- One half of a clamp that grips a drone's carbon arm tube, 25 mm in diameter, and fixes it to a flat plate.
- Datum: the tube's axis. The plate's face is 15 mm away.
- The plate has two M3 clearance holes, 16.5 mm either side of the axis. Its screws come from the plate's side.
- The opposite half has clearance holes on the same two lines. Its M3 bolts come from the other side, and each pulls about 830 N. It takes the same tube at the same distance from its own plate; 34 of them go into each aircraft.
- Along the tube, there is room for 6 mm either side of the bolts' line, because of screw heads.
- In a hard landing, the tube pushes with up to 300 N either way.
- 32 per aircraft, 6,400 a year; vibration, outdoors.

Both halves hold the same tube with bolts in the same places, so one die can cast both: 13,200 pieces a year. Only the holes differ. This one is drilled and tapped M3 right through, so the plate's screw enters from one end and the clamp's bolt from the other. No nuts are needed. A380 casts well and doesn't creep under the bolts as plastic would.

The casting stops 0.3 mm short of the tube's axis. Two halves then stand 0.6 mm apart, and the bolts squeeze the tube instead of closing metal on metal. The bore is also less than a half circle, so it leaves the die freely.

Two posts, 7 mm across at the open face, carry the threads. A web 5.5 mm wide joins them over the tube, 2.5 mm thick at the crown. Sides and posts have 1.3 degrees of draft, which leaves about 1.7 mm of wall round the thread at the plate.

CAD program (CadQuery, mm):

```python
"""Tapped half. Tapped through: it is screwed to its plate from one end, and takes the clamp's bolts from the other."""

import cadquery as cq

M3 = 3
TUBE_D = 25
CLAMP_H, CLAMP_GAP, CLAMP_T, CLAMP_POST_D, CLAMP_WEB_H, CLAMP_DRAFT, BOLT_PITCH = 15, 0.6, 5.5, 7, 9, 1.3, 33
hole = M3

height = CLAMP_H - CLAMP_GAP / 2
bolts = [(0, side * BOLT_PITCH / 2) for side in (-1, 1)]
base = cq.Workplane("XY").workplane(offset=CLAMP_GAP / 2)

outline = (
    cq.Workplane("YZ")
    .circle(CLAMP_H)
    .extrude(CLAMP_T, both=True)
    .union(cq.Workplane("XY").box(2 * CLAMP_T, BOLT_PITCH, 2 * CLAMP_WEB_H))
)
web = base.rect(CLAMP_T, BOLT_PITCH).extrude(height + 1, taper=CLAMP_DRAFT).intersect(outline)
posts = base.pushPoints(bolts).circle(CLAMP_POST_D / 2).extrude(height, taper=CLAMP_DRAFT)

clamp = (
    web.union(posts)
    .cut(cq.Workplane("XY").pushPoints(bolts).circle(hole / 2).extrude(CLAMP_H + 1))
    .cut(cq.Workplane("YZ").circle(TUBE_D / 2).extrude(CLAMP_POST_D, both=True))
)

result = clamp
```
